- 12,000 a year, four to each robot arm.
- The part is the last stop of a heavy joint, struck just past the end of its travel.
- It sits on a flat machined or cast seat with one M6 thread, 12 mm deep, square to the seat. On the tightest seats the thread is 11 mm from one long edge and 26 mm from one short edge. One cast seat has that long edge rounded, so its flat ends 7 mm from the thread.
- The striker arrives parallel to the seat, 45 mm above it.
- Normal worst case: 59 kN from the drive's peak torque, on a strip 16 mm wide along the part's long side. No lasting damage allowed.
- Runaway: up to 3,900 J. The part may be destroyed, but the seat's fixings shear at about 500 kN and must survive.
- A fitter renews it in place with a hand tool.

It must be stiff at 59 kN and then give way steadily. Soft aluminium does both. The strip of 16 × 50 mm, less the screw hole, carries about 84 MPa, and 1050-H14 typically begins to flow at about 105. Its least proof stress is only 85, so this load must be tested.

The block is 50 × 20 mm, which fits within the 26 and 11 mm edge distances, and 45 mm high to meet the striker. On the rounded seat 3 mm of its foot overhangs. The other 17 × 50 mm, less the screw hole, carry 59 kN at about 72 MPa on average, but more near the rounding, so the 59 kN test must be made on that seat. Sawn flat bar needs only one stepped hole.

The M6 screw's head sits deep, on 6 mm of metal at the foot. Its top is 12 mm above the seat, so 33 mm can be crushed before the striker meets steel. For 3,900 J I estimate a stroke of 23 mm. The block is then 22 mm high and has roughly doubled its area: 41,000 mm³ / 22 mm × 150 MPa = 280 kN, well under 500. A crash test must confirm this.

The part in CadQuery (millimetres):

```python
"""Crush block."""

import cadquery as cq

CLEAR = {4: 4.5, 5: 5.5, 6: 6.6, 8: 9, 10: 11, 12: 13.5, 16: 17.5, 20: 24}
SINK = {6: 11, 8: 15, 10: 18, 12: 20, 16: 26}  # counterbores

CRUSH_BLOCK = (50, 20, 45)
CRUSH_GRIP = 6

result = (
    cq.Workplane("XY")
    .box(*CRUSH_BLOCK, centered=(True, True, False))
    .faces(">Z")
    .workplane()
    .cboreHole(CLEAR[6], SINK[6], CRUSH_BLOCK[2] - CRUSH_GRIP)
)
```
